Between the ribs and the waist of a life-size show figure, a small silver plate covers the left flank. Take its lower fixing point as the datum, 69° round the torso from the front; the upper one is 34 mm higher and 6° further back. Both are bored 1.7 mm and stand 0.25 mm proud of a curved shell about 200 mm wide. The rib plate above ends 47 mm up at 51° and 65 mm up at 86°. The waist plate below reaches up to 25 mm under the datum at 54°, and 14 mm under it at 78°. Hands and cleaning cloths are its only loads. Scratched plates are changed at the venue. Annual need: 20.

Two fixing points and a curved seat make this a plain cover, and its job is to look even and come off easily. At 20 a year a forming tool isn't worth buying, so it is sintered in nylon and painted silver.

The plate is 2.6 mm thick and keeps 0.9 mm from the shell, so only its two 6.5 mm pads touch, and small errors in either curve don't make it rock. Each pad has a 2.5 mm hole and a recess for a 2.2 mm screw, whose head ends about level with the surface and doesn't catch a cloth. The outline has eight corners. Its upper edge climbs toward the back with the rib plate, its lower edge with the waist plate, and a dark line stays open along both. The edges stand square to the torso's surface.

The part in FreeCAD (millimetres):

```python
"""Flank plate left, drawn in place on the figure: z counts up from the floor, and the front looks toward -y. The datum, the lower fixing point, is at 69 degrees and z = 1121."""

import math
import FreeCAD as App
import Part
from FreeCAD import Vector

TORSO = ((1040, -102, 102, -97, 61, 2.3), (1080, -104, 104, -100, 62, 2.4), (1120, -101, 101, -104, 64, 2.4), (1160, -99, 99, -110, 68, 2.5), (1200, -98, 98, -115, 73, 2.6),
         (1240, -97, 97, -112, 75, 2.7), (1280, -97, 97, -104, 75, 2.8), (1320, -97, 97, -98, 73, 2.9), (1360, -100, 100, -88, 68, 3), (1390, -102, 102, -78, 62, 3),
         (1418, -101, 101, -67, 54, 2.8))
TORSO_RELIEF = ((63, 1296, 33, 42, 38, 17),)
PLATE_GAP = 0.9
PLATE_TOP = 3.5
PAD_TOP = 0.25
HEAD_SEAT = 1.8
TAP_CLEAR = 2.5
TAP_HEAD = 4.8
BOSS_D = 6.5
OUTLINE = [(84, 1179), (67, 1163), (59, 1140), (62, 1117), (56, 1108), (62, 1103), (78, 1116), (86, 1140)]
SCREWS = [(75, 1155), (69, 1121)]


def row_at(rows, z):
    """x0, x1, y0, y1 and fullness at z, on curves that never overshoot the rows."""
    k = min(max(sum(r[0] <= z for r in rows) - 1, 0), len(rows) - 2)
    step = rows[k + 1][0] - rows[k][0]
    t = (z - rows[k][0]) / step

    def rate(i, c):
        return (rows[i + 1][c] - rows[i][c]) / (rows[i + 1][0] - rows[i][0])

    def slope(i, c):
        p, q = rate(max(i - 1, 0), c), rate(min(i, len(rows) - 2), c)
        return 2 * p * q / (p + q) if p * q > 0 else 0

    return [(1 - t) ** 2 * ((1 + 2 * t) * rows[k][c] + t * step * slope(k, c)) + t * t * ((3 - 2 * t) * rows[k + 1][c] + (t - 1) * step * slope(k + 1, c)) for c in range(1, 6)]


def point(angle, z, off=0):
    """The point of the torso at an angle from its front, or of the surface that lies off outside it."""
    *sides, n = row_at(TORSO, z)
    below, above = row_at(TORSO, z - 6), row_at(TORSO, z + 6)
    x0, x1, y0, y1 = (s + way * off * min(math.hypot(1, (b - a) / 12), 3) for s, a, b, way in zip(sides, below, above, (-1, 1, -1, 1)))
    u, v = math.sin(math.radians(angle)), math.cos(math.radians(angle))
    k = (abs(u) ** n + abs(v) ** n) ** (-1 / n)
    x, y = (x0 + x1 + (x1 - x0) * k * u) / 2, (y0 + y1 - (y1 - y0) * k * v) / 2
    for at_x, at_z, wide, up, down, rise in TORSO_RELIEF:
        y -= min(1, max(0, 2 * v)) ** 2 * rise * sum(math.exp(-((x - c) / wide) ** 2 - ((z - at_z) / (up if z > at_z else down)) ** 2) for c in {at_x, -at_x})
    return Vector(x, y, z)


def spot(angle, z):
    """A point of the torso and the outward normal there."""
    along = point(angle + 1, z) - point(angle - 1, z)
    up = point(angle, z + 2) - point(angle, z - 2)
    return point(angle, z), along.cross(up).normalize()


def spread(a, b, step):
    count = max(3, math.ceil(abs(b - a) / step))
    return [a + (b - a) * k / count for k in range(count + 1)]


def curve(points):
    spline = Part.BSplineCurve()
    spline.interpolate(Points=points, Parameters=[float(k) for k in range(len(points))])
    return spline.toShape()


def fence(outline, low, high):
    """Walls that stand square on the torso along an outline."""
    walls = []
    for (a0, z0), (a1, z1) in zip(outline, outline[1:] + outline[:1]):
        length = math.hypot(a1 - a0, z1 - z0)
        spots = [spot(a0 + (a1 - a0) * t / length, z0 + (z1 - z0) * t / length) for t in spread(0, length, 14)]
        bottom, top = (curve([origin + normal * h for origin, normal in spots]) for h in (low, high))
        walls.append(Part.makeRuledSurface(bottom, top))
    return walls


def layer(angles, heights, low, high):
    """The layer from low to high above the torso, through a grid of angles and heights."""
    sections = []
    for z in heights:
        inner, outer = ([point(a, z, off) for a in angles] for off in (low, high))
        sections.append(Part.Wire([curve(inner), Part.makeLine(inner[-1], outer[-1]), curve(outer[::-1]), Part.makeLine(outer[0], inner[0])]))
    return Part.makeLoft(sections, True, False, False, 8)


def patch(outline, low, high, margin=7):
    """The layer from low to high above the torso, inside an outline."""
    angles, heights = zip(*outline)
    solid = layer(spread(min(angles) - margin, max(angles) + margin, 11), spread(min(heights) - margin, max(heights) + margin, 2 * margin), low, high)
    pieces, _ = solid.generalFuse(fence(outline, low - 1.5, high + 2))
    # the piece outside the outline reaches lowest
    return max(pieces.Solids, key=lambda s: min(v.Z for v in s.Vertexes))


def peg(seat, d, z0, z1):
    """A cylinder along the normal of a seat."""
    origin, normal = seat
    return Part.makeCylinder(d / 2, z1 - z0, origin + normal * z0, normal)


def make_flank_plate_left():
    """A silver plate: its layer on the torso, with a pad and a counterbore at each screw."""
    seats = [spot(*p) for p in SCREWS]
    plate = patch(OUTLINE, PLATE_GAP, PLATE_TOP)
    plate = plate.multiFuse([peg(s, BOSS_D, PAD_TOP, HEAD_SEAT) for s in seats])
    for s in seats:
        plate = plate.cut(peg(s, TAP_HEAD, HEAD_SEAT, 20))
        plate = plate.cut(peg(s, TAP_CLEAR, -1, 20))
    return plate


result = make_flank_plate_left()
Part.show(result)
```
